Passes a cam's push to a clamping pad. Distances run outward from the cam's axis.

- Cam: 34 mm eccentric, pushing the plunger's flat inner face between 15.9 and 18.1 mm.
- Body: ground hole, 20 mm, open towards the cam and towards the pad.
- Bush pressed into that hole from 23.6 to 32.9 mm; its bore, 13.97 mm once pressed, guides from 29.9 outward.
- Return spring: 14.6 mm inside, 16.8 mm outside, from the bush at 29.9 back to the plunger; never shorter than 6.5 mm.
- Pad: its back lies 17.2 mm from the plunger's inner face. It has a mortise 10 × 12 mm, corners R3, 1.3 mm deep, and an M5 screw whose tip comes to 10.2 mm from that face. The plunger must not turn while the screw is worked.
- Push 9 kN, side load about 1 kN at the bush; greased.
- 6,000 a year.

The cam bears on the inner face in a line at about 1,000 MPa, so the plunger is 16MnCr5 with a case-hardened head, turned from bar and ground.

The head is 19.98 mm across for 0.02 mm of play. Its 5 mm thickness leaves the spring 6.8 mm at full stroke and the bush 0.5 mm of clearance. The stem is 13.93 mm, 0.04 mm under the pressed bush. The weakest section is the tenon at its end: less the M5 hole it has 90 mm², so 9 kN gives 100 MPa. An R0.5 fillet joins the stem to the head.

A tenon of 9.9 × 11.9 mm centres the pad and keeps the plunger from turning under the screw. It is 1.5 mm high, 0.2 mm more than the mortise is deep, so the pad always seats on the tenon's end. The M5 hole is 11.5 mm deep and ends 3.2 mm beyond the screw's tip.

The part in FreeCAD (millimetres):

```python
"""Plunger. Z runs outward from its inner face, not from the cam's axis."""

import FreeCAD as App
import Part
from FreeCAD import Vector

SCREW_D = 5
HEAD_D, HEAD_T, HEAD_EDGE, NECK_R = 20, 5, 0.4, 0.5
STEM_D, STEM_END, PLUNGER_L, PLUNGER_HOLE_DEPTH = 14, 17, 18.5, 11.5
HEAD_PLAY, STEM_PLAY = 0.02, 0.07  # the bush closes by about 0.03 when it is pressed in
TENON_W, TENON_H, TENON_R = 10, 12, 3  # centres the pad, and holds the plunger while the screw is turned
TENON_PLAY = 0.1

head = Part.makeCylinder((HEAD_D - HEAD_PLAY) / 2, HEAD_T)
head = head.makeChamfer(HEAD_EDGE, [e for e in head.Edges if isinstance(e.Curve, Part.Circle)])

stem_r = (STEM_D - STEM_PLAY) / 2
plunger = head.fuse(Part.makeCylinder(stem_r, STEM_END)).removeSplitter()
neck = [
    e for e in plunger.Edges
    if isinstance(e.Curve, Part.Circle)
    and abs(e.Curve.Radius - stem_r) < 1e-4
    and abs(e.CenterOfMass.z - HEAD_T) < 1e-4
]
plunger = plunger.makeFillet(NECK_R, neck)

tenon_w, tenon_h = TENON_W - TENON_PLAY, TENON_H - TENON_PLAY
tenon = Part.makeBox(tenon_w, tenon_h, PLUNGER_L - STEM_END, Vector(-tenon_w / 2, -tenon_h / 2, STEM_END))
corners = [e for e in tenon.Edges if abs(e.CenterOfMass.z - (STEM_END + PLUNGER_L) / 2) < 1e-4]
tenon = tenon.makeFillet(TENON_R, corners)
plunger = plunger.fuse(tenon).removeSplitter()

hole = Part.makeCylinder(SCREW_D / 2, PLUNGER_HOLE_DEPTH, Vector(0, 0, PLUNGER_L - PLUNGER_HOLE_DEPTH))
result = plunger.cut(hole)
Part.show(result)
```
